- The brush head of a panel-cleaning robot hangs on two of these pins, one on the outside of each hull side plate. The head swings on them and is lifted off by hand.
- Side plate: 3 mm thick, with a 7.2 mm hole on the pin's axis. Its inner side can be reached with a key during assembly.
- Hook: 8 mm thick, with an open throat 10.2 mm wide. From the plate's outer face it lies between 1.5 and 9.5 mm, and it may stray 1.5 mm either way.
- Load: up to 350 N across the pin, in any direction.
- Motion: the hook rocks through 18.5 degrees as the brush follows the glass.
- Outdoors, wet and gritty.
- 400 a year.

The hook needs a hard round seat that doesn't rust, so the pin is turned from 10 mm bright bar in stainless 303. The bar's own surface is the bearing face, with 0.2 mm of play in the throat.

A 7 mm pilot enters the plate's hole and places the pin. It is 2.5 mm long in a 3 mm plate, so it can't bottom on a screw head behind, and the shoulder is drawn hard against the plate. An M5 thread runs right through for that screw.

The pin stands out 10 mm. That covers the hook where it normally hangs, and still 7 mm of it when it has strayed fully outward. In that position 350 N acts about 7 mm from the plate: 350 × 7 / 92 mm³ = 27 MPa in the hollow section, which is low for this steel.

Edges have 0.3 mm chamfers, so the hook slides on without catching.

The model, in CadQuery:

```python
"""Hook pin."""

import cadquery as cq

LEAD = 0.3  # lead-in chamfer
HOOK_PIN_D, HOOK_PIN_L = 10, 10
PILOT_D, PILOT_L = 7, 2.5  # it locates the hook pin in the side plate


def make_hook_pin():
    pilot = (
        cq.Workplane("XY")
        .circle(PILOT_D / 2)
        .extrude(-PILOT_L)
        .faces("<Z")
        .edges()
        .chamfer(LEAD)
    )
    return (
        cq.Workplane("XY")
        .circle(HOOK_PIN_D / 2)
        .extrude(HOOK_PIN_L)
        .edges("%CIRCLE")
        .chamfer(LEAD)
        .union(pilot)
        .faces(">Z")
        .workplane(origin=(0, 0, 0))
        .hole(5)  # M5
    )


result = make_hook_pin()
```
